- Holds a cart's exchangeable battery: 268 mm wide, 170 long, 110 high, 7.5 kg. Its four edges along y are rounded, radius 6 mm.
- Datum: x from the battery's centreline, y from its inner end toward the side where it slides out, z from the floor.
- Hangs from a deck with its underside at z = 246; M10 bolts at x = ±175, y = 15 and 155.
- On its way out the battery passes under an edge at z = 142.
- A plug-in connector faces +y at x = 60, z = 70, its mounting face at y = -11. Nose 30 x 16 mm, M4 screws 24 mm to either side.
- Two hold-down bridges, 270 mm wide, at y = 25 and 152. Each end has M6 screws 12 mm either side of its middle, at z = 156.
- An M6 index plunger enters the battery's +x side at y = 150, z = 80.
- Keep 15 mm above the floor. 50 a year.

The battery must leave under an edge at 142 mm, so it has to hang low. I set the floor's top at z = 25. The battery's top is then at 135, 7 mm under the edge, and the tray's underside is 22 mm above the ground.

The shape is a deep hat section in 3 mm S235: a floor, two walls and two shelves that bolt up against the deck. The walls are 270 mm apart inside, so the battery has 1 mm a side and lines itself up with the connector. The exit end stays open. At the inner end a fifth bend raises a 70 mm flange, 200 mm wide, with a 31 x 17 mm window for the connector's nose.

The bridges bolt to both walls, and tie them together above the battery. The plunger's hole takes a clinch nut, as 3 mm is little thread for a part pulled daily; it is drilled after bending and keeps a sharp edge. Laser and press brake suit 50 a year. The tray is powder coated black.

CAD program (CadQuery, mm):

```python
"""Battery tray. Here y runs from the cart's middle: the battery's inner end, the brief's y = 0, is at y = 370. x and z are the brief's."""

import cadquery as cq

GRID = 70
CLEAR = {3: 3.4, 4: 4.5, 5: 5.5, 6: 6.6, 10: 11, 12: 13}
PLATE_T = 3
EDGE_BREAK = 0.3  # on cut pieces that aren't tumbled; large blanks are brushed before bending
CLINCH = {6: (8.7, 0.9, 11, 4), 10: (14, 2.2, 17.4, 7.5)}  # self-clinching nuts: shank and its length, body and its height
UNDER = 176
TOP = UNDER + GRID
BATTERY_Z = 25
TRAY_X, TRAY_Y = 135, (365, 545)
TRAY_BOLTS = [(u, v) for u in (-175, 175) for v in (385, 525)]
BRIDGE_Y = (395, 522)
BRIDGE_SCREWS = ((-12, 156), (12, 156))
PLUNGER_AT, TRAY_FRONT = (520, 80), TRAY_Y[0] - 2 * PLATE_T
CONNECTOR_AT, CONNECTOR_NOSE, CONNECTOR_SCREWS = (60, 70), (30, 16, 26), ((-24, 0), (24, 0))  # the battery plugs in as it slides home

x, shelf, low = TRAY_X + PLATE_T, TOP - PLATE_T, BATTERY_Z - PLATE_T
inner, outer = PLATE_T, 2 * PLATE_T  # bend radii

# Half of the bent tray, mirrored
tray = (
    cq.Workplane("XZ", origin=(0, TRAY_Y[0], 0))
    .moveTo(0, low)
    .lineTo(x - outer, low)
    .tangentArcPoint((x, low + outer), relative=False)
    .lineTo(x, shelf - inner)
    .tangentArcPoint((x + inner, shelf), relative=False)
    .lineTo(195, shelf)
    .lineTo(195, TOP)
    .lineTo(TRAY_X + outer, TOP)
    .tangentArcPoint((TRAY_X, TOP - outer), relative=False)
    .lineTo(TRAY_X, BATTERY_Z + inner)
    .tangentArcPoint((TRAY_X - inner, BATTERY_Z), relative=False)
    .lineTo(0, BATTERY_Z)
    .close()
    .extrude(-(TRAY_Y[1] - TRAY_Y[0]))
    .mirror("YZ", union=True)
)

# Shelf bolts and bridge screws
tray = (
    tray.copyWorkplane(cq.Workplane("XY", origin=(0, 0, shelf)))
    .pushPoints(TRAY_BOLTS)
    .circle(CLEAR[10] / 2)
    .cutBlind(PLATE_T)
    .copyWorkplane(cq.Workplane("YZ", origin=(-x, 0, 0)))
    .pushPoints([(y + u, v) for y in BRIDGE_Y for u, v in BRIDGE_SCREWS])
    .circle(CLEAR[6] / 2)
    .cutBlind(2 * x)
)

# Chamfers the outline and the holes on both faces, but not the short edges across the sheet
tray = (
    tray.edges("%CIRCLE or <X or >X or <Y or >Y")
    .filter(lambda e: e.Length() > PLATE_T + 0.01)
    .chamfer(EDGE_BREAK)
)

# Connector bracket
bracket = (
    cq.Workplane("YZ", origin=(-100, 0, 0))
    .moveTo(TRAY_FRONT, CONNECTOR_AT[1] + 22)
    .lineTo(TRAY_FRONT, low + outer)
    .tangentArcPoint((TRAY_FRONT + outer, low), relative=False)
    .lineTo(TRAY_Y[0] + 10, low)
    .lineTo(TRAY_Y[0] + 10, BATTERY_Z)
    .lineTo(TRAY_FRONT + PLATE_T + inner, BATTERY_Z)
    .tangentArcPoint((TRAY_FRONT + PLATE_T, BATTERY_Z + inner), relative=False)
    .lineTo(TRAY_FRONT + PLATE_T, CONNECTOR_AT[1] + 22)
    .close()
    .extrude(200)
    .copyWorkplane(cq.Workplane("XZ", origin=(CONNECTOR_AT[0], TRAY_FRONT, CONNECTOR_AT[1])))
    .rect(CONNECTOR_NOSE[0] + 1, CONNECTOR_NOSE[1] + 1)
    .pushPoints(CONNECTOR_SCREWS)
    .circle(CLEAR[4] / 2)
    .cutBlind(-PLATE_T)
)

# Plunger hole, in one wall only
result = (
    tray.union(bracket)
    .copyWorkplane(cq.Workplane("YZ", origin=(TRAY_X, 0, 0)))
    .pushPoints([PLUNGER_AT])
    .circle(CLINCH[6][0] / 2)
    .cutBlind(PLATE_T)
)
```
